- Pivot pin for one lower arm of a scissor jack; two per jack, 600,000 a year.
- Datum: the jack's mid-plane, which the pin crosses at right angles.
- The base has two walls, each 2 mm thick, with outer faces 29.3 mm from the datum. One has a 10.3 mm hole, the other 8.3 mm.
- The arm's two walls stand just inside them, with 10.3 mm holes, and swing through 59 degrees.
- Each arm wall pushes on the pin with up to 4.8 kN while the jack lifts.
- Folded, the jack's saddle comes to rest on the pin, 17 to 21 mm to each side of the datum.
- The joint is permanent. It must never pinch the base against the arm.
- Greaseless, damp, rarely moved.

A permanent pivot that must not pinch calls for a shoulder rivet. The 10 mm shank runs through the arm and stops against the inside of the far base wall. An 8 mm tail passes through that wall and is spread to 11 mm outside. Shoulder and spread tail grip this one wall only. The 14 mm head stands 0.3 mm clear of the other wall, so riveting cannot draw the base together on the arm.

Each base wall takes its load right beside the arm wall, so the pin works mostly in shear. At the tail that is 4.8 kN / 50.3 mm² = 95 MPa.

Cold-heading steel C10C is soft enough to spread and strong enough for this. Two blows in a header form head and shoulder with no chips, which suits 600,000 a year. The edge under the head is rounded by 0.5 mm for the flow of metal. The straight shank gives the saddle a plain surface to rest on.

The model, in OpenSCAD:

```openscad
// Base rivet.

$fn = 96;

T = 2;
SIDE_PLAY = 0.3;  // between walls that turn on each other
LOWER_ROOT = 27;
WAIST_Y = LOWER_ROOT + SIDE_PLAY + T;
RIVET_D = 10;
RIVET_TAIL_D = 8;
RIVET_HEAD_D = 14;
RIVET_SET_D = 11;
RIVET_HEAD_H = 2.5;
EDGE_R = 0.5;

// Points of a quarter arc about c, from angle a to angle b.
function arc(c, r, a, b, n = $fn / 4) =
    [for (i = [0:n]) let (w = a + (b - a) * i / n) c + r * [cos(w), sin(w)]];

// Shoulder rivet through two walls t thick, half to each side. Shoulder and
// spread tail grip one wall; the head stands just clear of the other.
module rivet_section(half, t) {
    top = half + RIVET_HEAD_H;
    under = -half - SIDE_PLAY;
    tail = RIVET_TAIL_D / 2;
    polygon(concat(
        [[0, under - RIVET_HEAD_H]],
        arc([RIVET_HEAD_D / 2 - 2 * EDGE_R, under - RIVET_HEAD_H + 2 * EDGE_R], 2 * EDGE_R, 270, 360),
        [[RIVET_HEAD_D / 2, under]],
        arc([RIVET_D / 2 + EDGE_R, under + EDGE_R], EDGE_R, 270, 180),
        [[RIVET_D / 2, half - t]],
        arc([tail + 0.2, half - t + 0.2], 0.2, 270, 180),
        [[tail, half], [RIVET_SET_D / 2, half]],
        arc([RIVET_SET_D / 2 - EDGE_R, top - EDGE_R], EDGE_R, 0, 90),
        [[0, top]]
    ));
}

rotate_extrude()
    rivet_section(WAIST_Y, T);
```
